One plate cools a plasma chamber's legs on one face and power electronics on the other. Datum: centre of the leg side, y up, z away from the legs.

- Two leg collars, 80 × 43, at x ±50, touch at z 0. M5 bolts arrive through them at x ±18 and ±82, y 0.
- Copper water tube, 9.525 outside: two passes at y ±15, centred at z 5.1, bends beyond x ±90.
- Cores, at (±50,±41.5), reach z 9; 4 mm gap pads on them want 1 mm of squeeze.
- Outer face: modules, M5 at x −70, −30 and 70, y ±40; earth M5 (105,−50); board pillars M4 (−124,±53), (50,±53); thermostat M3 (−118,±12); cable anchors M4 (−78,−53), (−22,−53), (−135,−30), (−123,30).
- Sleeved leads, 16 across, pass at (0,±41.5).
- Bulkheads at x −145 and 114: M3 at y ±40, z 16.

1,000 a year.

The two faces need different depths, so the section is a T, milled from 6061-T6 and left bare for good contact. A rib, 180 × 46 mm and 12 mm high, lies on the collars. Behind it an 8 mm web, 259 × 116 mm, carries the modules and presses the cores' pads to 3 mm.

The tubes lie in two straight, round-bottomed grooves, 9.6 mm wide, which a ball-nosed cutter makes. The tube ends up 0.3 mm below the face, close to the hot collars yet never holding them off. Its bends run free beyond the rib, 2 mm clear of the web.

The collar bolts' threads are 15 mm deep and blind, so no bolt can reach the live modules. The outer threads go right through the web. Two 16.25 mm holes take the sleeved leads, and each end edge has two M3 threads for its bulkhead.

The model, in build123d:

```python
"""Power cold plate."""

from collections import namedtuple
from build123d import *

Thread = namedtuple("Thread", "d pitch core clear")
M3 = Thread(3, 0.5, 2.5, 3.4)
M4 = Thread(4, 0.7, 3.3, 4.5)
M5 = Thread(5, 0.8, 4.2, 5.5)
X, Y, Z = Vector(1, 0, 0), Vector(0, 1, 0), Vector(0, 0, 1)
UP, DOWN = (Align.CENTER, Align.CENTER, Align.MIN), (Align.CENTER, Align.CENTER, Align.MAX)
SIDES = (-1, 1)


def facing(point, way, along=None):
    """A place whose z axis points along way."""
    return Plane(point, along or (Y if abs(way.X) > 0.99 else X), way).location


def on(points, z, way=Z):
    return [facing((x, y, z), way) for x, y in points]


HEIGHT = 267
MID = HEIGHT / 2
T = 2
PLATE_T = 18
BLOCK_L = 180
BLOCK_H = 52
LEG_X = 50
LEGS = [(s * LEG_X, 0) for s in SIDES]
BLOCK_Z = T + PLATE_T
COLLAR_H = 43
COLLAR_PITCH = 64
CORE_Z = (MID - BLOCK_Z - BLOCK_H + COLLAR_H / 2) / 2
SMALL_TAP_DEPTH = 7.5
COLD_X = (-145, 114)
COLD_H = 116
COLD_T = 20
WEB_T = 8
RIB = (BLOCK_L, 46)
TUBE_R = 15
CHANNEL_D, TUBE_SINK = 9.6, 5.1
COLD_HOLES, BOLT_TAP = [(x + s * COLLAR_PITCH / 2, 0) for x, _ in LEGS for s in SIDES], 15
EDGE_PITCH = 80
LEAD_D = 16.25
LEAD_HOLES = [(0, s * CORE_Z) for s in SIDES]
EDGE_HOLES = [facing((x, s * EDGE_PITCH / 2, COLD_T - WEB_T / 2), X * end) for x, end in zip(COLD_X, SIDES) for s in SIDES]
MODULE_PITCH = 80
BRIDGE_X = (-70, -30)
RECTIFIER_X = 70
MODULE_HOLES = [(x, s * MODULE_PITCH / 2) for x in (*BRIDGE_X, RECTIFIER_X) for s in SIDES]
POWER_HOLES = [(x, s * 53) for x in (-124, 50) for s in SIDES]
CUT_OUT_X = -118
THERMOSTAT_EARS = [(-12, 0), (12, 0)]
CLIP_HOLES = [(-78, -53), (-22, -53)]
POWER_TIES = {"choke": (-135, -30, 180), "cut-out": (-123, 30, 90)}


def tie_holes(*ties):
    return [(x, y) for group in ties for x, y, _ in group.values()]


PLATE_EARTH = (105, -50)
POWER_TAPS = {M5: [*MODULE_HOLES, PLATE_EARTH], M4: POWER_HOLES + CLIP_HOLES + tie_holes(POWER_TIES), M3: [(CUT_OUT_X, x) for x, _ in THERMOSTAT_EARS]}


def bore(places, d, depth):
    with Locations(*places):
        Cylinder(d / 2, depth, align=DOWN, mode=Mode.SUBTRACT)


def drilled_depth(thread, depth):
    return depth + 3 * thread.pitch


def tap(places, thread, depth, through=None):
    bore(places, thread.core, through or drilled_depth(thread, depth))
    bore(places, thread.d, depth)


def tube_grooves():
    with BuildSketch(Plane.YZ, mode=Mode.PRIVATE) as section, GridLocations(2 * TUBE_R, 0, 2, 1):
        SlotCenterToCenter(2 * TUBE_SINK, CHANNEL_D, rotation=90)
    extrude(section.sketch, BLOCK_L / 2, both=True, mode=Mode.SUBTRACT)


def make_cold_plate(taps):
    """The rib cools both collars; the web cools the cores inside and the electric units outside."""
    with BuildPart() as plate:
        with Locations((sum(COLD_X) / 2, 0, COLD_T)):
            Box(COLD_X[1] - COLD_X[0], COLD_H, WEB_T, align=DOWN)
        Box(*RIB, COLD_T - WEB_T, align=UP)
        tube_grooves()
        tap(EDGE_HOLES, M3, SMALL_TAP_DEPTH)
        for thread, points in taps.items():
            tap(on(points, COLD_T), thread, WEB_T, WEB_T)
    return plate.part


with BuildPart() as plate:
    add(make_cold_plate(POWER_TAPS))
    tap(on(COLD_HOLES, 0, -Z), M5, BOLT_TAP)
    bore(on(LEAD_HOLES, COLD_T), LEAD_D, WEB_T)

result = plate.part
```
